The first mirror after a laser tube stands on its own, and the builder sets its height by hand. Between mirror housing and foot we need an upright.

Heights are above the machine's frame. The mirror's centre must be able to stand anywhere from 130 to 155 mm. The housing's underside is 19.8 mm below that centre, with an M5 thread 7.8 mm deep that opens into the beam's path; nothing may enter the path. The foot is 48 mm high, with an 8.1 mm bore right through it and an M4 thumb screw from the side at 39 mm.

A hand on the adjusters may push with 10 N at the mirror's centre. The air is smoky. One per machine, so 100 a year.

Length follows from the two end positions. At 130 mm the housing's underside is 110.2 mm above the frame, so the post can be no longer than that. At 155 mm it must still reach below the thumb screw, which takes at least 98 mm. I choose 100 mm: it ends 10 mm above the frame at the lowest setting and about 2 mm below the screw's edge at the highest.

The foot's bore sets an 8 mm diameter. With the mirror at 155 mm, 10 N acts 107 mm above the foot: 1.07 N m, or 21 MPa. At the stud's 3.8 mm neck, 19.8 mm below the mirror's centre, it is at most 37 MPa.

The upper end is an M5 stud, 7 mm long, so it stops 0.8 mm short of the beam's path. Its first 2 mm are relieved to 3.8 mm, which lets the post's shoulder seat flat against the housing and keep the mirror upright.

Bright stainless 303 bar already has the right diameter and surface. It is sawn, and only the ends are turned.

The part in FreeCAD (millimetres):

```python
"""Mirror post, stud up; z = 0 is the shoulder that meets the mirror housing's underside, not the machine's frame."""

import FreeCAD as App
import Part
from FreeCAD import Vector

POST_D, POST_L, POST_STUD = 8, 100, (5, 7)


def section(points):
    """The half section (radius, z) of a turned piece."""
    corners = [Vector(r, 0, z) for r, z in points]
    return Part.Face(Part.makePolygon(corners + corners[:1]))


POST_OUTSIDE = [(POST_D / 2 - 0.5, -POST_L), (POST_D / 2, 0.5 - POST_L), (POST_D / 2, 0), (1.9, 0), (1.9, 2), (POST_STUD[0] / 2, 2),
                (POST_STUD[0] / 2, POST_STUD[1] - 0.6), (1.9, POST_STUD[1])]

post = section([(0, -POST_L), *POST_OUTSIDE, (0, POST_STUD[1])]).revolve(Vector(0, 0, 0), Vector(0, 0, 1), 360)

result = post
Part.show(result)
```
